Users bolt their grippers to the last piece of a robot arm, and this is that piece. z = 0 is its outer face.

- Outer side to ISO 9409-1-80-6-M8: pilot 100 mm, recess 50 H7 by 6 deep, six M8 on an 80 circle, one 8 H7 dowel hole on that circle. We also want a 6 H7 hole opposite.
- Behind it turns the reducer's output, a disc of 91.96 mm with its face at z = −18. It has four M8 threads at 35 mm radius, at ±30° and ±150°, and a clocking pin of 8 mm at 18 mm radius, at 0°.
- The reducer's still case begins at z = −23.
- Load: 50 kg with its centre 250 mm ahead and 200 mm off the axis; up to 410 N m of twist.
- Tools are changed often, in coolant mist. Yearly number: 1,000.

Repeated tool changes wear threads and dowel holes, so I choose C45 and not aluminium. The piece is round, so it is turned, with pilot and recess cut in one chucking to keep them true to each other.

At the back a rim 3 mm deep fits over the 91.96 mm disc and centres the flange. It ends 2 mm before the still case. The pin then only has to clock it.

Four M8 screws of class 12.9 hold it, their heads in seats 9 mm deep so that the tool's face lies flat. Tightened to 27 kN, they carry 4 × 27,000 × 0.12 × 0.035 = 454 N m by friction, against 410. The six tool threads start at 0°, between those screws, and 9 mm of steel remains between each thread and the nearest head seat.

The tool threads run right through, for full depth. The tool's two dowel holes are blind, 10 mm deep. A 20 mm hole runs through the middle, and a drilled mark on the rim shows the axis's zero.

The model, in FreeCAD:

```python
"""Tool flange."""

import math

import FreeCAD as App
import Part
from FreeCAD import Vector

FLANGE_OUT = 175
LEAD_IN = 0.5
SLIP = 0.04
DOWN = Vector(0, 0, -1)


def polar(radius, angle):
    return radius * math.cos(math.radians(angle)), radius * math.sin(math.radians(angle))


def circle_of(count, radius, first=0):
    return tuple(polar(radius, first + 360 * k / count) for k in range(count))


CLEARANCE = {8: 9}
HEAD_D = {8: 13}
POINT = 0.3  # a drill's cone, in diameters


def drilled(d, depth, start, way):
    """A blind drilled hole from start along way; depth is that of its full size."""
    hole = Part.makeCylinder(d / 2, depth, start, way)
    return hole.fuse(Part.makeCone(d / 2, 0, POINT * d, start + way * depth, way))


def reamed(d, depth, x, y, above=1, unreamed=1.5):
    """A blind reamed hole down from the top face; the drill goes unreamed past the reamer."""
    start = Vector(x, y, above)
    hole = Part.makeCylinder(d / 2, depth + above, start, DOWN)
    return hole.fuse(drilled(d - 0.2, depth + unreamed + above, start, DOWN))


PLATE_DOWEL = (8, 20)
HEAD_X = -140
TURN_CARRIER_D = 92
FLANGE_D, FLANGE_RECESS, FLANGE_T, TOOL_R = 100, 50, FLANGE_OUT + HEAD_X - 17, 40
BORE_D = 20
START = -FLANGE_T - 3

# The turned blank, with its edges chamfered
flange = Part.makeCylinder((FLANGE_D - SLIP / 2) / 2, -START, Vector(0, 0, START))
flange = flange.cut([
    Part.makeCylinder(TURN_CARRIER_D / 2, 3, Vector(0, 0, START)),
    Part.makeCylinder(BORE_D / 2, -START, Vector(0, 0, START)),
    Part.makeCylinder(FLANGE_RECESS / 2, 6, Vector(0, 0, -6)),
])
circles = [e for e in flange.Edges if isinstance(e.Curve, Part.Circle)]
edges = [
    e for e in circles
    if abs(e.Curve.Center.z) < 1e-3
    or abs(e.Curve.Center.z - START) < 1e-3
    or abs(e.Curve.Radius - BORE_D / 2) < 1e-3
]
flange = flange.makeChamfer(LEAD_IN, edges)

cuts = []

# Flange screws: seats and clearance holes
for x, y in (polar(35, a) for a in (30, 150, 210, 330)):
    cuts.append(Part.makeCylinder((HEAD_D[8] + 1) / 2, 10, Vector(x, y, -9)))
    cuts.append(Part.makeCylinder(CLEARANCE[8] / 2, FLANGE_T - 9 + 1.5, Vector(x, y, -8), DOWN))

# Tool threads
for x, y in circle_of(6, TOOL_R):
    cuts.append(Part.makeCylinder(8 / 2, FLANGE_T + 2, Vector(x, y, 1), DOWN))

# Dowel holes
cuts.append(reamed(PLATE_DOWEL[0], PLATE_DOWEL[1] / 2, 0, TOOL_R))
cuts.append(reamed(6, 10, 0, -TOOL_R))

# a diamond pin clocks it on the reducer, whose rim centres it
cuts.append(Part.makeCylinder(PLATE_DOWEL[0] / 2, FLANGE_T - 4, Vector(18, 0, -5), DOWN))

# Each axis but the first has a drilled mark on both of its links; they line up at its zero, which tells the encoder its turn
cuts.append(drilled(4, 4, Vector(0, -FLANGE_D / 2 - 2, 1 - FLANGE_T), Vector(0, 1, 0)))

for cut in cuts:
    flange = flange.cut(cut)

result = flange
Part.show(result)
```
